If its control fails, a robot arm must be halted mechanically just past its turning range of 165 degrees each way. The fixed stop stands on a machined seat directly behind the arm's upright axis, on two M12 threads 243 mm from the axis and 17 mm to each side of the centre line, 21 mm deep. A rubber sleeve under the turret, 48 mm across on a 26 mm steel bush and also 243 mm from the axis, comes round to meet it. Above the seat, the sleeve has its full width from 23 to 53 mm, and the turret's underside lies at 57 mm. A guard with its screws reaches 210 mm from the axis. The motor can push with 2,450 N m, about 10.4 kN at the stop. The arm turns at up to 160 degrees a second, and carries 12 kg as far as 1.88 m from the axis. The yearly need is 60.

The stop's width decides where the arm halts. At 64 mm, its side meets the sleeve when the sleeve's centre is 32 + 24 = 56 mm off the centre line, which is 166.7 degrees. More than about 77 mm would cut into the working range.

It is a sawn length of S235 flat bar, 40 mm deep and 50 mm high. That meets the sleeve over 27 mm of its height, stays 7 mm under the turret and 13 mm outside the guard.

The push acts about 36.5 mm up and tries to tip the block. The farther screw then takes some 7.1 kN, little for an M12. Both heads are sunk 13 mm, so nothing stands above the block to catch the turret.

A full-speed impact is far harder than the motor's push. The 12 kg load, 1.88 m out, brings about 165 J, and the arm's own mass at least as much again. The sleeve's rubber is only 11 mm thick: even crushed flat, it would have to push back with some 30 kN on average to use that up, and with 10.4 kN more if the motor still drives: some 40 kN, four times the push reckoned above. That block, screws and sleeve hold this is not shown. It has to be tested with the arm loaded and stretched out and the motor still driving, and until then nobody may rely on the stop at full speed.

CAD program (FreeCAD, mm):

```python
"""Arm stop. The origin lies on the seat, midway between the two threads and 243 mm from the arm's axis; x points to that axis, z up."""

import FreeCAD as App
import Part
from FreeCAD import Vector

CLEAR = {3: 3.4, 4: 4.5, 5: 5.5, 6: 6.6, 8: 9, 10: 11, 12: 13.5, 16: 17.5, 20: 22}
CAP_HEAD = {3: (5.5, 2.5), 4: (7, 3), 5: (8.5, 4), 6: (10, 5), 8: (13, 6), 10: (16, 8), 12: (18, 10), 16: (24, 14)}  # ISO 4762: head, key
ARM_STOP = (40, 64, 50)
ARM_STOP_SCREWS = (-17, 17)


def counterbore(point, thread, head_depth, depth):
    wide = (CAP_HEAD[thread][0] + (1 if thread < 8 else 2)) / 2
    down = Vector(0, 0, -1)
    head = Part.makeCylinder(wide, head_depth, point, down)
    shank = Part.makeCylinder(CLEAR[thread] / 2, depth, point, down)
    return head.fuse(shank)


high = ARM_STOP[2]
block = Part.makeBox(*ARM_STOP, Vector(-ARM_STOP[0] / 2, -ARM_STOP[1] / 2, 0))
for y in ARM_STOP_SCREWS:
    block = block.cut(counterbore(Vector(0, y, high), 12, 13, high))

result = block.removeSplitter()
Part.show(result)
```
